This is the front half of a toy robot's pelvis, which joins two leg pods to the torso. Datum: x across from the middle, y forward from the seam with the rear half, z up from the floor.

- Rear half: three 2 mm tapping screws come from behind at x/z ±14.5/52.3 and 0/23. Their 6.4 mm tubes reach y = 8.8 and end in sockets 4.5 mm wide and 0.8 mm deep.
- Hips: a bracket on each side, centred at y = 0, z = 29.5. Its neck is 19 mm long, 15.4 mm high, with 3.5 mm corners. Its flange, 2 mm larger all round, has its outer face at x = 13.25. The pod begins at x = 16.05, and its rounded top, which lies under the belt, reaches z = 48.3.
- Torso: its ledges grip between z = 58.1 and 60.1, the upper one from x = 20.5 outward, the lower one from x = 22.2.
- Leads pass up through the middle of the top, 10 mm across.
- Load: briefly 67 N sideways at a foot, 37 mm ahead of and 18 mm below the hip's centre.
- 200,000 a year.

The foot's pull twists the hip with 67 × 37 = 2.5 N m, and this half must hold the bracket's front edge. I mould it in ABS, which is tough and can yield a little before it cracks.

The general wall is 1.5 mm, but the sides round the hip notches are 2.5 mm. That fills the space between flange and pod with 0.25 mm of play inside at the seam, and about 0.1 mm at the flange's front edge, since the wall leans in with its draft. Three cross shelves, about 1.1 mm thick at their free edges, tie the two sides together. Two start 11.9 mm ahead of the seam, just clear of the flange; the third passes above it. The lowest also ties in the bottom screw post. Inside corners between the walls and at the shelves' roots have radii of 0.6 to 0.75 mm, because the load turns there. The underside of the lowest shelf is still sharp at its roots, and so are the inside corners at the wall behind the sunken panel low in the front, which the upper side of that shelf meets; they all need 0.6 mm too before the mould is cut.

The notch edges lean 3 degrees, since the mould's halves shut on each other there, so the bracket is held at its corners. On top, a rail 1.8 mm thick runs 18 mm forward on each side for the torso. The posts enter the rear tubes by 0.8 mm, which aligns the seam.

The model, in build123d:

```python
"""Pelvis front. Forward is -Y here, so the brief's y has the opposite sign; x and z are the same."""

import math
from functools import cache
from build123d import *

WALL = 1.5
RIB = 1.2
DRAFT = 1.0
CORE_DRAFT = 0.7  # posts, ribs and cored holes
SHUT_OFF = 3  # the edges of openings at which the mould's halves shut on each other
CORNER_R, ROOT_R = 0.75, 0.6  # inside corners between the shells' walls; at thinner walls and ribs
PILOT_D, CLEAR_D, HEAD_BORE_D = 1.6, 2.3, 4.4  # for 2 mm tapping screws
POST_D, TUBE_D, SEAT = 4.2, 6.4, 1.3  # screw post, the tube that meets it, the floor under the head
SPIGOT = 0.8  # each post enters its tube so far
PLAY = 0.15
PELVIS_RIM = [(0, 17, 4.5, 5), (10, 17, 4.5, 5), (21, 17, 4, 5), (22, 30, 3.2, 4), (22, 45, 3, 3.4), (22, 60, 3, 3.4), (20, 71, 3.5, 4), (10, 72, 4.5, 5), (0, 72, 4.5, 5)]
PELVIS_CROWN = {1: ((0, 48), (22, 28), 27.5), -1: ((0, 44), (22, 28), 16)}
PELVIS_TOP, BELT_Z, ARCH_R, BELT_BEVEL = 58.5, 49, 9, [(23.2, 52.3), (20.2, 56)]
RAIL_X = 17.5
RAIL_SPAN = (58.2, 60)
RAIL_LAP = 1.5
RAIL_L = {1: 18, -1: 8}
PANEL_W, PANEL_TOP, PANEL_DEPTH = 19, 28.8, 1.3
PELVIS_SCREWS, PELVIS_JOINT = [(14.5, 52.3), (-14.5, 52.3), (0, 23)], 8
HIP_SHELVES = [(PELVIS_SCREWS[-1][1], 11.9), (33, 11.9), (40.2, 4)]  # up, forward: they stiffen the hips' notches, and tie the lower post to both sides
SPEAKER_D, SPEAKER_Z, SPEAKER_Y, WAIST_HOLE_D = 23, 40, 13.6, 10
SPEAKER_RIM = 1.8  # its seat ends behind the hips' flanges
HIP_AT = (0, 29.5)
HIP_NECK = (19, 15.4)
HIP_CORNER = 3.5
HIP_X = 16
HIP_WALL = 2.5


def slope(angle):
    return math.tan(math.radians(angle))


def peg(at, z0, z1, d, draft=CORE_DRAFT, on=Plane.XY):
    """A pin or hole that is d across at z0, and widens by its draft toward z1."""
    foot = Plane(on.from_local_coords((*at, z0)), x_dir=on.x_dir, z_dir=on.z_dir * math.copysign(1, z1 - z0))
    length = abs(z1 - z0)
    return Solid.make_cone(d / 2, d / 2 + length * slope(draft), length, foot) if draft else Solid.make_cylinder(d / 2, length, foot)


def outline(points, radius=0):
    """A flat polygon with round corners: one radius, or one for each corner."""
    face = Face(Wire.make_polygon([(*p, 0) for p in points]))
    for p, r in zip(points, radius if isinstance(radius, list) else [radius] * len(points)):
        if r:
            face = face.fillet_2d(r, [face.vertices().sort_by_distance((*p, 0))[0]])
    return face


def rectangle(x0, x1, y0, y1, radius=0):
    return outline([(x0, y0), (x1, y0), (x1, y1), (x0, y1)], radius)


def prism(face, z0, z1, draft=0, on=Plane.XY):
    """The face at z0, extruded to z1; it narrows by its draft."""
    way = on.z_dir * (z1 - z0)
    foot = face.moved(on.offset(z0).location)
    foot = foot if foot.normal_at().dot(way) > 0 else -foot
    return Solid.extrude_taper(foot, foot.normal_at() * way.length, draft) if draft else Solid.extrude(foot, way)


def turned(points, axis=Axis.Z, radius=0):
    """A body of revolution from (radius, place along the axis)."""
    return Solid.revolve(outline(points, radius).moved(Plane.XZ.location), 360, Axis.Z).moved(Plane(axis.position, z_dir=axis.direction).location)


def sharp_edges(body):
    """The edges at which two faces meet at more than 45 degrees."""
    faces = [(face, face.edges()) for face in body.faces()]
    normals = [(edge, [face.normal_at(edge @ 0.5) for face, rim in faces if edge in rim]) for edge in body.edges()]
    return [edge for edge, pair in normals if pair[0].get_angle(pair[-1]) > 45]


def both_sides(half):
    """A symmetric outline from its +x half, which starts and ends on the middle line."""
    return half + [(-x, *rest) for x, *rest in half[-2:0:-1]]


def mirrored_corners(half):
    """A symmetric polygon from its corners on the +x side."""
    return half + [(-x, y) for x, y in half[::-1]]


def on_spline(controls, u):
    k, t = math.floor(u), u % 1
    weights = ((1 - t) ** 3, 3 * t**3 - 6 * t**2 + 4, -3 * t**3 + 3 * t**2 + 3 * t + 1, t**3)
    return [sum(w * controls[(k + i - 1) % len(controls)][c] for i, w in enumerate(weights)) / 6 for c in range(3)]


def dome(rim, crest, oval, height, grow, side, on=Plane.XY):
    """One sculpted half, lofted from its seam up to its crest through sections that shrink and turn into an oval.
    rim: the seam's spline controls (x, y, fullness), anticlockwise; fullness 2 is elliptic, 4 nearly square.
    grow: offset of the whole surface; side: 1 or -1, the side of the seam on which it lies."""
    mean = sum(p[2] for p in rim) / len(rim)

    def spot(u, t):
        x, y, n = on_spline(rim, u)
        reach = Vector(x - crest[0], y - crest[1])
        way, n = reach.normalized(), mean + (n - mean) * math.cos(t)
        near = 1 / math.hypot(way.X / oval[0], way.Y / oval[1])
        out, up = (v * (abs(math.cos(t)) ** n + abs(math.sin(t)) ** n) ** (-1 / n) for v in (math.cos(t), math.sin(t)))
        return Vector(*crest, height * up) + way * out * (near + (reach.length - near) * out - height * up * slope(1.5))

    sections, count = [], 3 * len(rim)
    for angle in (0, 7, 15, 23, 31, 38, 45, 52, 59, 67, 75, 83, 89):
        points, t = [], math.radians(angle)
        for u in (k / 3 for k in range(count)):
            normal = (spot(u + 0.001, t) - spot(u - 0.001, t)).cross(spot(u, t + 0.001) - spot(u, t - 0.001)).normalized()
            p = spot(u, t) + normal * grow
            points.append(on.from_local_coords((p.X, p.Y, side * {0: 0, 89: height + grow}.get(angle, p.Z))))
        sections.append(Wire([Edge.make_spline(points, periodic=True, parameters=list(range(count + 1)))]))
    return Solid.make_loft(sections)


def tube_holes(at, z, side, on=Plane.XY, socket=True):
    """Counterbore, clearance hole and chamfered socket of a screw tube that meets its post at z and lies on that side of it."""
    holes = [peg(at, z + side * SEAT, z + side * 45, HEAD_BORE_D, on=on), peg(at, z - side, z + side * 2 * SEAT, CLEAR_D, 0, on)]
    r = POST_D / 2 + PLAY
    mouth = [(0, 0), (r, 0), (r + 0.01, SPIGOT - 0.35), (r + 0.4, SPIGOT + 0.04), (0, SPIGOT + 0.04)]
    return holes + [turned(mouth, Axis(on.from_local_coords((*at, z)), on.z_dir * -side))] * socket


def pilot_hole(at, z0, z1, on=Plane.XY):
    """The cored hole for a tapping screw, with a lead-in at z0."""
    way, r, depth = math.copysign(1, z1 - z0), PILOT_D / 2, abs(z1 - z0)
    profile = [(0, -0.2), (r + 0.45, -0.2), (r + 0.05, 0.3), (r + 0.05 - depth * slope(CORE_DRAFT), depth), (0, depth)]
    return turned(profile, Axis(on.from_local_coords((*at, z0)), on.z_dir * way))


FRONT = Plane.XZ  # across, up, forward


def rib(x0, x1, z0, z1, start, end, on=FRONT):
    """A rib that has that section at start, and thickens by its draft toward the wall at end."""
    more = abs(end - start) * slope(CORE_DRAFT)
    return prism(rectangle(min(x0, x1) - more, max(x0, x1) + more, z0 - more, z1 + more), end, start, CORE_DRAFT, on)


@cache
def pelvis_dome(side, grow=0.0):
    return dome(both_sides([(x, z, front if side > 0 else rear) for x, z, front, rear in PELVIS_RIM]), *PELVIS_CROWN[side], grow, side, FRONT)


@cache
def pelvis_body(side, grow=0.0):
    """The dome, less the arches for the pods, the belt's bevel and all above the top deck."""
    x, belt, top = HIP_X + grow * HIP_WALL / WALL, BELT_Z - grow, PELVIS_TOP + grow
    (wide, foot), (narrow, head) = ((across + 1.2 * grow, up + 0.3 * grow) for across, up in BELT_BEVEL)
    half, radii = [(x, 0), (x, belt), (40, belt), (40, foot), (wide, foot), (narrow, head), (narrow, top)], [0, ARCH_R - grow, 0, 0, 0, 0, 0]
    keep = outline(mirrored_corners(half), radii + radii[::-1])
    return pelvis_dome(side, grow) & prism(keep, 0, side * 35, CORE_DRAFT, FRONT)


def pelvis_openings():
    """The hips' notches, which hold the brackets at their corners, and the way for the leads through the deck."""
    z, (deep, high) = HIP_AT[1], (size / 2 + 0.1 for size in HIP_NECK)
    seam, end = high + (deep - HIP_CORNER) * slope(SHUT_OFF), high - HIP_CORNER * slope(SHUT_OFF)
    notch = outline(both_sides([(0, z - seam), (deep, z - end), (deep, z + end), (0, z + seam)]), [0, HIP_CORNER, HIP_CORNER] * 2)
    return [*(prism(notch, s * (HIP_X - 3), s * 45, on=Plane.YZ) for s in (1, -1)), peg((0, 0), PELVIS_TOP - 3, 90, WAIST_HOLE_D, 0)]


def pelvis_panel(grow):
    """The sunken panel low in the front, or the wall behind it."""
    block = prism(rectangle(-PANEL_W / 2 - grow, PANEL_W / 2 + grow, 10, PANEL_TOP + grow, 3 + grow), 32, 16 - grow, DRAFT, FRONT)
    return block - pelvis_dome(1, -PANEL_DEPTH - grow)


def pelvis_room():
    """Inside the front half, which takes the knocks: its corners and the roots of its shelves are round, but for the underside of the lowest shelf."""
    room = pelvis_body(1, -WALL).solid()
    room = room.fillet(CORNER_R, [edge for edge in sharp_edges(room) if (edge @ 0.5).Y < -1])
    room = room.cut(*(rib(-HIP_X, HIP_X, z - 0.55, z + 0.55, start, 30) for z, start in HIP_SHELVES)).solid()
    flats = [face for face in room.faces() if abs(face.normal_at().Z) > 0.999 and HIP_SHELVES[0][0] < face.center().Z < BELT_Z]
    return room.fillet(ROOT_R, [edge for face in flats for edge in face.edges().sort_by(Axis.Y)[:-1]])


side = 1

with BuildPart() as room:
    add(pelvis_room() if side > 0 else pelvis_body(side, -WALL))
    add([peg(at, PELVIS_JOINT + (SPIGOT if side < 0 else 0), side * 35, POST_D if side > 0 else TUBE_D, on=FRONT) for at in PELVIS_SCREWS], mode=Mode.SUBTRACT)
    if side > 0:
        add(pelvis_panel(RIB), mode=Mode.SUBTRACT)
    else:  # the speaker's seat
        r = SPEAKER_D / 2 + 0.05
        add(turned([(r + 0.05, SPEAKER_RIM), (r + 1.1, SPEAKER_RIM), (r + 1.3, -6), (r - 1.2, -6), (r - 1, 0), (r, 0)], Axis((0, SPEAKER_Y, SPEAKER_Z), (0, -1, 0))), mode=Mode.SUBTRACT)
with BuildPart() as pelvis:
    add(pelvis_body(side))
    if side > 0:
        add(pelvis_panel(0), mode=Mode.SUBTRACT)
    for s in (1, -1):  # a rail over each side wall, which the torso's ledges close round
        add(prism(rectangle(s * RAIL_X, s * 26, *RAIL_SPAN), 0, side * RAIL_L[side], CORE_DRAFT, FRONT) & pelvis_dome(side, RAIL_LAP))
    add(room.part, mode=Mode.SUBTRACT)
    add(pelvis_openings(), mode=Mode.SUBTRACT)
    if side > 0:
        add([pilot_hole(at, PELVIS_JOINT, PELVIS_JOINT + 11, FRONT) for at in PELVIS_SCREWS], mode=Mode.SUBTRACT)
    else:
        add([peg(at, PELVIS_JOINT + SPIGOT, -1, TUBE_D, on=FRONT) for at in PELVIS_SCREWS])
        for at in PELVIS_SCREWS:
            add(tube_holes(at, PELVIS_JOINT, -1, FRONT), mode=Mode.SUBTRACT)
        with BuildSketch(FRONT.offset(-SPEAKER_Y)):  # sound slots
            for row, length in zip(range(-2, 3), (10, 16, 18, 16, 10)):
                with Locations((0, SPEAKER_Z + 3.2 * row)):
                    SlotOverall(length, 1.4)
        extrude(amount=-6, mode=Mode.SUBTRACT)

result = pelvis.part
```
